Design the high-pressure plunger for a jack's hand pump. Heights are along its axis from the face that the pump housing is seated on.

- The housing's bore is 12 mm, from 14 mm below the face to 33 mm above, and widens to 13.4 mm at its mouth, 35 mm up. The pocket under it ends 19 mm below the face, where the stroke stops.
- A 20 mm steel roller presses on the outer end, which stands 64.9 mm up at rest and 41.3 mm when pressed. The contact wanders up to 3.6 mm off the axis.
- Oil pressure reaches 780 bar, a thrust of 8.8 kN. The oil must not leak past.
- A return spring pushes outwards on a sheet cap, 1 mm thick with a 12.1 mm hole, which the plunger must hold near its outer end.
- 4,000 a year.

The plunger is 60.3 mm long, so that it touches the pocket's floor just as the roller ends its stroke. At 11.96 mm it slides closely in the bore.

The seal is an O-ring with a back-up ring on its outer side, because 780 bar would push a bare ring into the gap. Their groove starts 9 mm from the inner end and stays inside the housing through the whole stroke. The core under it is 9.1 mm, which gives 8,800 / 65 = 135 MPa of compression. At rest the roller presses 3.6 mm off the axis and bends it too. The bore then guides 28.4 mm of the plunger and takes the 8,800 x 3.6 = 31,700 Nmm as a side force of 1,120 N at each end of that length. At the groove's outer edge, 12.6 mm from the inner end, this adds 1,120 x 12.6 / 74 = 190 MPa. Together that is 325 MPa, and quenched and tempered C45 yields at 490 MPa or more.

A circlip groove 2.8 mm from the outer end holds the spring's cap. The full diameter runs on to that end, so the wandering roller always meets flat metal.

The line contact reaches about 1,900 MPa where it is shortest, 3.6 mm off the axis, so the C45 is hardened. It is then ground and hard chromed against wear in the bore.

The part in FreeCAD (millimetres):

```python
"""Small plunger. z = 0 is its inner end, not the face that the housing is seated on; z runs outwards."""

import FreeCAD as App
import Part
from FreeCAD import Vector
import math

CLIPS = {12: (11.5, 1), 16: (15.2, 1), 22: (21, 1.2)}  # DIN 471: groove and ring thickness for a shaft
CLIP_END = 2.8
CORD_GROOVE = 2.4
CORD_DEPTH = 1.45

SLOPE, SLOPE_GAP = 45, 59.5  # of the pump's axis, in degrees; along it, from the handle's pivot to the face that the housing is seated on
PUMP_POCKET = 19
PUMP_BORES = (12, 16)
PLUNGER_NECK = 12
PLUNGER_PLAY = 0.04
PLUNGER_SEAL = 9
BACKUP_T = 1.2
SWING = 60  # degrees
CAM_R = 24
CAM_ANGLE = -5
CAM_D = 20


def plunger_top(swing):
    """Height of the plunger's outer end over the face that the housing is seated on, at a handle angle."""
    return SLOPE_GAP + CAM_R * math.cos(math.radians(CAM_ANGLE - swing - SLOPE)) - CAM_D / 2


PLUNGER_L = plunger_top(SWING) + PUMP_POCKET  # the stroke ends on the pocket's floor


def groove(shaft, d, z, width):
    """Ring that cuts a groove down to diameter d into a shaft, from z on."""
    base = Vector(0, 0, z)
    return Part.makeCylinder(shaft / 2 + 1, width, base).cut(Part.makeCylinder(d / 2, width, base))


bore = PUMP_BORES[0]

d, neck = bore - PLUNGER_PLAY, PLUNGER_L - CLIP_END
clip_d, clip_t = CLIPS[PLUNGER_NECK]
plunger = Part.makeCylinder(d / 2, PLUNGER_L)
rims = [e for e in plunger.Edges if isinstance(e.Curve, Part.Circle)]
plunger = plunger.makeChamfer(0.3, rims)
plunger = plunger.cut(groove(d, bore - 2 * CORD_DEPTH, PLUNGER_SEAL, CORD_GROOVE + BACKUP_T))
plunger = plunger.cut(groove(d, clip_d, neck, clip_t + 0.1))

result = plunger
Part.show(result)
```
